In a hip or ankle actuator of a walking exoskeleton, two side plates hold a motor between them. Near their upper rear corner something must keep them parallel and at their distance.

- The plates are 5 mm thick, with inner faces 45 mm apart.
- Each has one countersunk hole for an M4 screw, in line with the other. The plate's edge is 7 mm from the hole's axis at the ankle and 8 mm at the hip.
- The motor's collar swings past 14.7 mm from that axis.
- The outer plate takes half of the joint's 48 N m and passes it to the inner one over this part and two other links, some 80 mm away. Take 300 N here, square to the axis.
- The plates come off for service.
- Needed: 8 a year.

A plain round bar does this: 8 mm in diameter and 45 mm long, turned from 7075-T6, with an M4 thread in each end. Its faces are the spacer, so facing it to length is the one operation that matters.

The diameter keeps the bar inside the plate's 7 mm edge and leaves 2 mm of wall round the thread. With both ends held, 300 N bends it by 300 × 22.5 = 6.8 N m. On the bored end section of 47 mm³ that is 143 MPa, far below what 7075 yields at.

The threads are 9 mm deep. A 12 mm sunk screw reaches 7 mm past the plate, 1.8 times its diameter, which suits aluminium that is unscrewed often. The edges have a 0.3 mm chamfer, so that no burr holds the faces off the plates.

CAD program (CadQuery, mm):

```python
"""Tie bar."""

import math
import cadquery as cq

PITCH = {3: 0.5, 4: 0.7, 5: 0.8, 6: 1, 14: 1}
LEAD_IN = 0.3
DRILL_POINT = 140
LEVER_IN, LEVER_T = 12.5, 4
LINK_GAP = 0.5
CHEEK_T = 5
LEVER_OUT = LEVER_IN + LEVER_T
CHEEK_IN = LEVER_OUT + LINK_GAP
CHEEK_OUT = CHEEK_IN + CHEEK_T
PLATE_IN = CHEEK_OUT + LINK_GAP
TIE_D = 8
TIE_TAP_DEPTH = 9


def drilled_depth(thread, depth):
    return depth + 3 * PITCH[thread]


def tapped(thread, depth):
    """A blind thread over its drilled hole."""
    core, floor = (thread - PITCH[thread]) / 2, drilled_depth(thread, depth)
    point = core / math.tan(math.radians(DRILL_POINT / 2))
    return (
        cq.Workplane("XZ")
        .polyline([(0, 0), (thread / 2, 0), (thread / 2, -depth), (core, -depth), (core, -floor), (0, -floor - point)])
        .close()
        .revolve(360, (0, 0), (0, 1))
    )


hole = tapped(4, TIE_TAP_DEPTH).translate((0, 0, PLATE_IN))

bar = (
    cq.Workplane("XY")
    .circle(TIE_D / 2)
    .extrude(PLATE_IN, both=True)
    .faces("<Z or >Z")
    .edges()
    .chamfer(LEAD_IN)
    .cut(hole)
    .cut(hole.mirror("XY"))
)

result = bar
```
